A rubber bellows covers a robot's wrist. Its lower end is fixed to the hand; its upper end has to turn against the forearm's shell by ±170° at up to 200° a second without twisting the rubber. We need the piece that joins bellows and shell.

Heights are from the wrist's centre. The shell comes in two halves that close from front and back. Its mouth is 81 mm in diameter and starts at 20 mm. Above it is a groove 84.4 mm in diameter, from 21.8 to 24.2 mm. Inside, metal brackets that turn with the wrist reach 38.8 mm from the axis. The bellows can grip a round band just below the mouth, about 4 mm high.

The rubber pulls with some 20 N when the hand bends. Dust and juice get everywhere. Two per robot, 100 a year.

There are only 1.7 mm between the brackets and the shell's mouth, so this must be a very thin ring that stays round under a one-sided pull. I turn it from 7075 tube.

The bore is 78.6 mm and clears the brackets by 0.5 mm. The neck is 80.6 mm outside, which leaves a 1 mm wall and 0.2 mm to the mouth. At the top a lip 83.8 mm across and 2 mm thick runs in the groove, with 0.2 mm above and below it. It overlaps the mouth by 1.4 mm all round, so once the two shell halves are closed it can turn but can't pull out.

The neck reaches down to 16 mm, 4 mm below the shell, and the bellows is bonded round that part. The whole ring is 8 mm high. Small chamfers at the outer edges ease the rubber on and the lip into its groove.

CAD program (build123d, mm):

```python
"""Cuff ring. Carries the wrist bellows' upper end. Its rigid lip is shut in the forearm's groove, where it turns with the wrist."""

from build123d import *

def section(*corners):
    """Half section for a revolve about z; a corner is (diameter, z) or (diameter, z, chamfer)."""
    points, out = [Vector(c[0] / 2, c[1]) for c in corners], []
    for k, (corner, here) in enumerate(zip(corners, points)):
        ends = (points[k - 1], points[(k + 1) % len(points)])
        out += [here + (end - here).normalized() * corner[2] for end in ends] if len(corner) > 2 else [here]
    with BuildSketch(Plane.XZ) as half:
        outline(*out)
    return half.sketch


def outline(*points, mode=Mode.ADD):
    """A polygon in the open sketch, whichever way round its corners are listed."""
    points = [tuple(p)[:2] for p in points]
    area = sum(a[0] * b[1] - a[1] * b[0] for a, b in zip(points, points[1:] + points[:1]))
    return Polygon(*(points if area > 0 else points[::-1]), align=None, mode=mode)


LEAD_IN = 0.3
CUFF_LIP = (41.9, 22, 24)
CUFF_NECK, CUFF_BAND = (39.3, 40.3), (16, 19.8)  # its radii, and the heights between which the wrist bellows is bonded to it

(lip, low, high), (bore, neck), end = CUFF_LIP, CUFF_NECK, CUFF_BAND[0]
with BuildPart() as ring:
    revolve(section((2 * bore, end), (2 * neck, end, LEAD_IN), (2 * neck, low), (2 * lip, low), (2 * lip, high, LEAD_IN), (2 * bore, high)), Axis.Z)

result = ring.part
```
